This part links a bag clip's hook to a chain and lets the hook spin endlessly, so that the chain does not wind up. The hook ends in a 2.2 mm post on a 4.0 mm shoulder. From the shoulder, the post's fixed head, 3.2 mm across, begins at 2.95 mm and ends at 4.35 mm. The last chain link is of 1.3 mm wire and must swing clear above the head. A snag pulls link and hook apart with 50 N. The part is handled daily, shows beside a nickel-bright chain, and is wanted at 20,000 a year.

A head that is already on the post must get through the bore and then stay. So the eye is die cast in zinc with a round 3.4 mm bore, and its collar is squeezed to 2.5 mm from front to back under the head. The head then overlaps by 0.35 mm each side, and the post keeps 0.15 mm of play. Plating follows the squeeze, so it does not crack.

The collar is 4.9 mm across and 2.3 mm high at its axis. Its faces slope for the die, so it is about 2.2 mm high at the bore, which leaves about 0.75 mm of end play. The bow is of 1.45 mm section on a 3.5 mm radius. About 3.5 mm stays free between head and bow for the 1.3 mm link.

At its crown the bow sees 50 x 3.5 / 2 = 87 N mm, less about 22 that its legs take back: 65 / 0.30 = 217 MPa, or about 260 with curvature, against a breaking stress of about 330. That is little to spare, so a pull test must confirm it. A web 1.35 mm thick ties its legs to the collar.

CAD program (CadQuery, mm):

```python
"""Swivel eye. Its bore is drawn squeezed oval under the hook's head, and the collar's outside still round, as cast.

y runs up the swivel from the collar's underside, which is drawn 0.6 above the hook's shoulder; z runs from back to front."""

import math
import cadquery as cq

INNER_DRAFT = 1.0  # degrees: the bore's draft
BOW_R, BOW_Y, BOW_WIRE, BOW_TAPER = 3.5, 4.45, 1.45, 6
COLLAR_D, COLLAR_H, COLLAR_EDGE_R, COLLAR_WEB = 4.9, 2.3, 0.3, 1.35
POST_D, SWIVEL_PLAY = 2.2, 0.15
HEAD_D = 3.2
CAST_BORE, SQUEEZED_BORE = HEAD_D + 0.2, POST_D + 2 * SWIVEL_PLAY  # the collar passes the head, and is then squeezed from front and back
SWIVEL_DRAFT = 2.0  # on the faces of collar and head


def lean(height, angle):
    return abs(height) * math.tan(math.radians(angle))


def round_wire(path, d):
    """Wire of diameter d along a centre line."""
    line = path.val()
    start = cq.Plane(origin=line.startPoint(), normal=line.tangentAt(0))
    return cq.Workplane(start).circle(d / 2).sweep(path)


def eye_collar():
    crown = lean(COLLAR_D / 2, SWIVEL_DRAFT)
    section = (
        cq.Sketch()
        .polygon([(0, 0), (COLLAR_D / 2, crown), (COLLAR_D / 2, COLLAR_H - crown), (0, COLLAR_H), (0, 0)])
        .vertices(">X")
        .fillet(COLLAR_EDGE_R)
    )
    return cq.Workplane("XY").placeSketch(section).revolve(360, (0, 0, 0), (0, 1, 0))


def eye_body():
    """The swivel eye before its bore: bow, web and collar."""
    taper = math.radians(BOW_TAPER)
    shoulder_x, shoulder_y = BOW_R * math.cos(taper), BOW_Y - BOW_R * math.sin(taper)
    foot_x = shoulder_x - lean(shoulder_y, BOW_TAPER)
    bow = (
        cq.Workplane("XY")
        .moveTo(foot_x, 0)
        .lineTo(shoulder_x, shoulder_y)
        .threePointArc((0, BOW_Y + BOW_R), (-shoulder_x, shoulder_y))
        .lineTo(-foot_x, 0)
        .wire()
    )
    web = (
        cq.Workplane("XY", origin=(0, COLLAR_H / 2, 0))
        .box(2 * (foot_x + 0.1), COLLAR_H - 0.2, COLLAR_WEB)
        .edges("|X")
        .fillet(COLLAR_EDGE_R + 0.1)
    )
    return (
        round_wire(bow, BOW_WIRE)
        .faces("%PLANE")
        .edges()
        .fillet(COLLAR_EDGE_R)
        .union(web)
        .union(eye_collar())
    )


def eye_bore(start, end, across):
    """The post's bore, that wide from front to back, drafted for a slide that leaves downward."""
    grown_start, grown_end = ((COLLAR_H - y) * math.tan(math.radians(INNER_DRAFT)) for y in (start, end))
    return (
        cq.Workplane("XZ", origin=(0, start, 0))
        .ellipse(CAST_BORE / 2 + grown_start, across / 2 + grown_start)
        .workplane(offset=start - end)
        .ellipse(CAST_BORE / 2 + grown_end, across / 2 + grown_end)
        .loft(ruled=True)
    )


result = eye_body().cut(eye_bore(-1, COLLAR_H + 1, SQUEEZED_BORE))
```
